Your part is the pinion on the 10 mm gear motor that adjusts spring preload in a powered knee. Depths are from the base plate's underside.

The motor's shaft is 2 mm across and ends 5 mm down, with a flat 0.8 mm off its axis from 0.5 mm down. It comes out of a threaded nose that ends 3 mm inside the plate, in a 6 mm hole. You drive a 28-tooth gear of module 0.5 at 11.5 mm, whose teeth lie 6.5 to 8.5 mm down; above them is its 10 mm hub.

A fixed 2.97 mm stub comes up from below to 5.8 mm, from a shoulder at 8.8 mm. A 3 x 4.5 x 3 plain bush is available for it. Torque is 0.15 N m, slow and reversing. The motor's shaft is too thin to carry side load. Two a year.

At 18 teeth the pitch radius is 4.5 mm, so 0.15 N m makes 33 N at the teeth. Those teeth lie about 10 mm beyond the motor's nose. Left overhung, the 2 mm shaft would bend with over 400 MPa. So the plain bush is pressed into the pinion's underside, inside the teeth, and the stub takes the side force. About 1.6 mm of metal stays between bush and tooth roots.

The hub is 7.5 mm across, clear of the neighbour's hub, and holds an M2 set screw on the flat. Above it a neck, 4 mm across and 2.5 long, reaches into the plate's hole. It lengthens the grip on the thin shaft from 4.5 to 7 mm.

The loads allow 7075. The blank is turned and bored, and the 2 mm wide teeth are hobbed.

The part in CadQuery (millimetres):

```python
"""Tuning pinion. The origin lies on its underside, 8.5 mm below the base plate's; z points up to the motor."""

import math
import cadquery as cq

FINE_MODULE = 0.5
PINION_TEETH = 18
LEAD_IN = 0.3
SLIP = 0.02  # play of a hub on its shaft
GRIP = 0.01
PINION_BUSH = (3, 4.5, 3)  # in the underside of the tuning pinion
TUNER_SHAFT_D = 2
FINE_HUB_L = 6
FINE_FACE = 2
FINE_SCREW = 2.5
FINE_BACKLASH = 0.05
PINION_HUB_D = 7.5
PINION_NECK = (4, 2.5)


def sin(angle):
    return math.sin(math.radians(angle))


def cos(angle):
    return math.cos(math.radians(angle))


def polar(radius, angle):
    return radius * cos(angle), radius * sin(angle)


def seat(body, face, d, depth=None):
    """A bore with its lead-in."""
    return body.faces(face).workplane().cskHole(d, d + 2 * LEAD_IN, 90, depth)


def flank(module, teeth, backlash):
    """Radius and half angle of an involute tooth, 20 degrees, at its foot, middle and tip."""
    pitch = module * teeth / 2
    base = pitch * cos(20)
    involute = lambda r: math.degrees(math.sqrt((r / base) ** 2 - 1) - math.acos(base / r))
    foot, tip = max(base, pitch - module), pitch + module
    half = math.degrees((math.pi * module - backlash) / 4 / pitch) + involute(pitch)
    return [(r, half - involute(r)) for r in (foot, pitch, tip)]


def spur_outline(module, teeth, backlash):
    foot, middle, tip = flank(module, teeth, 2 * backlash)
    root, step = module * (teeth / 2 - 1.25), 360 / teeth
    wheel = cq.Workplane("XY").moveTo(*polar(root, -foot[1]))
    for a in (k * step for k in range(teeth)):
        wheel = (
            wheel.lineTo(*polar(foot[0], a - foot[1]))
            .threePointArc(polar(middle[0], a - middle[1]), polar(tip[0], a - tip[1]))
            .threePointArc(polar(tip[0], a), polar(tip[0], a + tip[1]))
            .threePointArc(polar(middle[0], a + middle[1]), polar(foot[0], a + foot[1]))
            .lineTo(*polar(root, a + foot[1]))
            .threePointArc(polar(root, a + step / 2), polar(root, a + step - foot[1]))
        )
    return wheel.close()


def fine_spur(teeth, hub_d, bore, neck):
    gear = (
        spur_outline(FINE_MODULE, teeth, FINE_BACKLASH)
        .extrude(FINE_FACE)
        .faces(">Z")
        .workplane()
        .circle(hub_d / 2)
        .extrude(FINE_HUB_L)
        .faces(">Z")
        .workplane()
        .circle(neck[0] / 2)
        .extrude(neck[1])
    )
    gear = seat(gear, ">Z", bore + SLIP)
    screw = (
        cq.Workplane("YZ", origin=(0, 0, FINE_FACE + FINE_HUB_L - FINE_SCREW))
        .circle(1)
        .extrude(hub_d)
    )
    return gear.cut(screw)


gear = fine_spur(PINION_TEETH, PINION_HUB_D, TUNER_SHAFT_D, PINION_NECK)
# the bush lies inside the teeth and takes their force
result = seat(gear, "<Z", PINION_BUSH[1] - GRIP, PINION_BUSH[2])
```
